Floor of a power module; it takes 250 W from two soldered ceramic cards into a greased heat sink. Datum: centre of the sink face, z up.

- Sink: flat within 0.05 mm; M5 screws on 110 x 50 mm, 6,000 N each.
- Screw bushes, one per hole: 6.4 mm spigot, straying up to 0.2 mm from its place; 9.6 mm collar on the top face. The tail is flared to 7.4 mm below and must stay off the sink.
- Cards: copper undersides 51.6 x 46 mm, centred at x = ±27, on an even 0.25 mm of solder. The two outer corners of each are cut off by 9.4 mm at 45°, clear of the bushes. Soldering hollows the sink side by about 0.2 mm between the screws.
- Housing: 122 x 62 mm outside. Its skirts hang to z = 1.6, with inner faces at y = ±29.3 (85.4 long) and x = ±59.3 (26.4 long).
- Mass: 230 g at most.
- 200,000 a year.

Heat and solder strain decide the material: copper conducts about 390 W/m·K and shrinks less than aluminium against the ceramic. At 121.5 x 61.5 x 3 mm it weighs about 186 g; 4 mm would reach 248 g.

It is stamped in a progressive die, which suits one thickness and rounded corners, then nickel plated. Notches 1.75 mm deep, 87 and 28 mm long, clear the skirts by at least 0.3 mm.

The holes are 6.8 mm, which takes up the bushes' 0.2 mm of scatter. The collar then bears on 36 mm², 166 MPa at 6,000 N. A 90° countersink, 8 mm across, takes the flared tail above the sink face.

Four spacers per card, 2.5 mm across and 0.25 mm high, are pushed up from below and set the solder's thickness. The plate is drawn flat, as bolted, but pressed convex by 0.30 mm between the screws, so that it is still convex after soldering.

The part in build123d (millimetres):

```python
"""Baseplate."""

from build123d import *

HOLE_GRID = (110, 50, 2, 2)
BASE_L, BASE_W, BASE_T, BASE_R = 121.5, 61.5, 3, 0.8
NOTCH_L, NOTCH_W, NOTCH_DEEP = 87, 28, 1.75
BASE_HOLE, COUNTERSINK = 6.8, 8
SPACER_D, SPACER_GRID = 2.5, (46, 27, 2, 2)  # under each substrate
CERAMIC_X = 27
BASE_SOLDER_T = 0.25
CARDS = [Rot(Z=turn) * Pos(X=CERAMIC_X) for turn in (180, 0)]
SPACERS = [card * spot for card in CARDS for spot in GridLocations(*SPACER_GRID)]

# Pressed convex toward the heat sink, to a radius of 5000; drawn flat, as the four screws pull it onto the heat sink
with BuildPart() as base:
    with BuildSketch() as outline:
        Rectangle(BASE_L, BASE_W)
        with GridLocations(0, BASE_W, 1, 2):
            Rectangle(NOTCH_L, 2 * NOTCH_DEEP, mode=Mode.SUBTRACT)
        with GridLocations(BASE_L, 0, 2, 1):
            Rectangle(2 * NOTCH_DEEP, NOTCH_W, mode=Mode.SUBTRACT)
        fillet(outline.vertices(), BASE_R)
    extrude(amount=BASE_T)
    with Locations(Rot(X=180)), GridLocations(*HOLE_GRID):
        CounterSinkHole(BASE_HOLE / 2, COUNTERSINK / 2, counter_sink_angle=90)
    # Spacers, pushed up from below, keep the solder under the substrates even
    for z, mode in [(BASE_T, Mode.ADD), (0, Mode.SUBTRACT)]:
        with Locations((0, 0, z + BASE_SOLDER_T / 2)), Locations(*SPACERS):
            Cylinder(SPACER_D / 2, BASE_SOLDER_T, mode=mode)

result = base.part
```
